The tool-turning drive of a robot wrist must unplug when the wrist comes off. This short shaft stays in the wrist, inside another turning shaft, and receives the long drive shaft. z = 0 is its open end.

- It takes a 14 mm long spline: twelve teeth with 90° gaps between them, 11.5 mm over the tips, 9.5 mm at the root. The spline slides by 0.3 mm as the forearm warms.
- The surrounding bore is 21 mm up to z = 25, where a floor carries a 1 mm thrust washer, and 16 mm beyond.
- Needle cups for a 12 mm shaft sit at 29 to 39 and 94 to 104, with no inner rings; a lip seal runs at 25 to 28.
- A mitre gear with a 12 mm bore, 0.02 mm tight, sits at 110 to 131 and must not work loose. Its thrust, toward the open end, goes into a needle thrust bearing and a shim at 105 to 110, on the end of the surrounding shaft.
- Torque 17 N·m, reversing, at 2,400 rpm, in grease.
- 2,000 a year.

The needles run straight on this shaft, so its 12 mm shank needs a hard, ground surface. I turn it from 16MnCr5, broach the socket, and case-harden and grind the shank.

The head is 18 mm across. It clears the 21 mm bore and leaves 3 mm of wall outside the socket's grooves. Its shoulder bears on the thrust washer with 0.05 mm of play. The grooves run 15 mm deep for the 14 mm spline, and the plain bore goes 5 mm further to hold the broach's chips.

The mitre gear is pressed on over a 4 mm key, and a circlip holds it at z = 131. The keyway is the weakest place. Taking only the 9.5 mm that it leaves, 17 N·m gives 16 × 17,000 / (π × 9.5³) = 101 MPa. The shank runs 3 mm past the gear, so the circlip's groove has a shoulder behind it.

The part in CadQuery (millimetres):

```python
"""J6 stub. Its open end, the brief's z = 0, lies at z = 871 here."""

import math
import cadquery as cq


def polar(radius, angle):
    return radius * math.cos(math.radians(angle)), radius * math.sin(math.radians(angle))


FOREARM_L = 1016
KEYS = {12: (4, 4, 20, 2.5)}  # DIN 6885, by shaft: width, height, length, depth
CIRCLIPS = {12: (11.5, 1, 3.3)}  # DIN 471, by shaft: groove, thickness, lug
LEAD_IN = 0.5  # at 45 degrees on every edge
RUNNING = 0.05  # a side, between the parts of a unit
J6_MITRE_FRONT, J6_MITRE_BACK = 14, 35  # every hub of the J6 train is pressed on, and keyed
J6_MITRE_KEY, J6_NOSE = (J6_MITRE_FRONT + J6_MITRE_BACK) / 2, J6_MITRE_FRONT - 3
J6_SPLINE = (12, 11.5, 9.5, 10)  # a serration with gaps of 90 degrees: teeth, tips, root, bore; bore: that of its socket
J6_TEETH = (871, 885)
SPLINE_BACKLASH = 0.06
SPLINE_TIP_PLAY = 0.2
STUB_FLOOR = 896
STUB_WASHER, CHIP_ROOM = (12.2, 18, 1), 5  # bronze, under the J6 stub's head; ahead of the broach
J6_STUB_HEAD = STUB_FLOOR - STUB_WASHER[2] - RUNNING
J6_STUB_OUTSIDE = [(18, J6_TEETH[0], J6_STUB_HEAD), (12, J6_STUB_HEAD, FOREARM_L - J6_NOSE)]
J6_STUB_INSIDE = (J6_SPLINE[3], J6_TEETH[0], J6_TEETH[1] + 1 + CHIP_ROOM)
J6_STUB_KEYS, J6_STUB_CLIPS = [FOREARM_L - J6_MITRE_KEY], [FOREARM_L - J6_MITRE_FRONT]


def turn(outside, inside):
    """A headed shaft with a blind bore in its head."""
    (head, start, shoulder), (d, _, end) = outside
    bore, _, floor = inside
    return (
        cq.Workplane("XZ")
        .polyline([
            (head / 2 - LEAD_IN, start),
            (head / 2, start + LEAD_IN),
            (head / 2, shoulder - LEAD_IN),
            (head / 2 - LEAD_IN, shoulder),
            (d / 2, shoulder),
            (d / 2, end - LEAD_IN),
            (d / 2 - LEAD_IN, end),
            (0, end),
            (0, floor),
            (bore / 2, floor),
            (bore / 2, start + LEAD_IN),
            (bore / 2 + LEAD_IN, start),
        ])
        .close()
        .revolve(360, (0, 0, 0), (0, 1, 0))
    )


def key_seat(d, at):
    """The floor of a shaft's keyway."""
    return cq.Plane(origin=(d / 2 - KEYS[d][3], 0, at), xDir=(0, 0, 1), normal=(1, 0, 0))


def keyway(d, at):
    width, height, length, _ = KEYS[d]
    return cq.Workplane(key_seat(d, at)).slot2D(length, width).extrude(height)


def clip_groove(d, at):
    floor, thickness, _ = CIRCLIPS[d]
    return (
        cq.Workplane("XY", origin=(0, 0, at - 0.05))
        .circle((d + 1) / 2)
        .circle(floor / 2)
        .extrude(thickness + 0.1)
    )


def spline_corners(spline):
    """The outline of a splined socket, which centres the shaft on its flanks."""
    teeth, tips, root, _ = spline
    root, top, pitch = (root + SPLINE_BACKLASH) / 2, tips / 2 + SPLINE_TIP_PLAY, 360 / teeth
    flank = math.degrees(math.acos(root / top / math.sqrt(2))) - 45
    return [polar(radius, k * pitch + angle) for k in range(teeth) for radius, angle in ((top, -flank), (root, 0), (top, flank), (top, pitch / 2))]


d = 12
teeth = J6_TEETH

turned = turn(J6_STUB_OUTSIDE, J6_STUB_INSIDE)
for at in J6_STUB_KEYS:
    turned = turned.cut(keyway(d, at))
for at in J6_STUB_CLIPS:
    turned = turned.cut(clip_groove(d, at))

socket = (
    cq.Workplane("XY", origin=(0, 0, teeth[0]))
    .polyline(spline_corners(J6_SPLINE))
    .close()
    .extrude(teeth[1] + 1 - teeth[0])
)

result = turned.cut(socket)
```
